- Bites into a tree stem so that a harvester's feed roller can pull it.
- Seat: the outside of a steel rim, 330 mm in diameter.
- The roller should measure 370 mm over the tips.
- Neighbouring spikes stand no closer than 34 mm, centre to centre.
- Worst load: the roller's stalled pull of 12 kN on a single spike, sideways and spread over its buried height.
- Must bite through frozen bark and withstand stones.
- 200 in each head, so 60,000 a year.

Sixty thousand a year settles the process: cold heading forms each piece from wire with almost no waste, where turning would cut most of a bar into chips. The volume, about 4,800 mm³, equals 27 mm of 15 mm wire. That is 1.8 diameters to upset, short enough not to buckle.

The height is 20 mm, from the two roller diameters. The base is 26 mm wide, leaving 8 mm to the next spike for weld and for bark to fall out. With 12 kN spread over the side, the force acts about 7.5 mm above the rim; 90 Nm on the base gives some 52 MPa.

A 2 mm straight foot gives the weld an edge, and the cone ends in a 4 mm flat, because a sharp point would chip on stones. Boron steel 23MnB4 heads well when soft, welds to the rim, and hardens afterwards together with the roller.

The part in build123d (millimetres):

```python
"""Spike."""

from math import radians, sin, tan
from build123d import *

SPIKE_D = 26
SPIKE_H = 20


def outline(*corners):
    """A closed sketch through corners (x, y) or (x, y, corner radius)."""
    edges, spots = [], [Vector(c[0], c[1]) for c in corners]
    for k, corner in enumerate(corners):
        here = spots[k]
        back, on = (spots[k - 1] - here).normalized(), (spots[(k + 1) % len(spots)] - here).normalized()
        r, half = (corner[2] if len(corner) > 2 else 0), radians(back.get_angle(on)) / 2
        edges.append([here + back * r / tan(half), here + (back + on).normalized() * (r / sin(half) - r), here + on * r / tan(half)] if r else [here])
    with BuildSketch(mode=Mode.PRIVATE) as sketch:
        with BuildLine():
            for last, this in zip([edges[-1], *edges], edges):
                if (last[-1] - this[0]).length > 1e-6:
                    Line(last[-1], this[0])
                if len(this) == 3:
                    ThreePointArc(*this)
        make_face()
    return sketch.sketch


def spike_profile(d, h):
    return [(0, 0), (d / 2, 0), (d / 2, 2), (2, h), (0, h)]


profile = spike_profile(SPIKE_D, SPIKE_H)

with BuildPart() as body:
    with BuildSketch(Plane.XZ):
        add(outline(*profile))
    revolve(axis=Axis.Z)

result = body.part
```
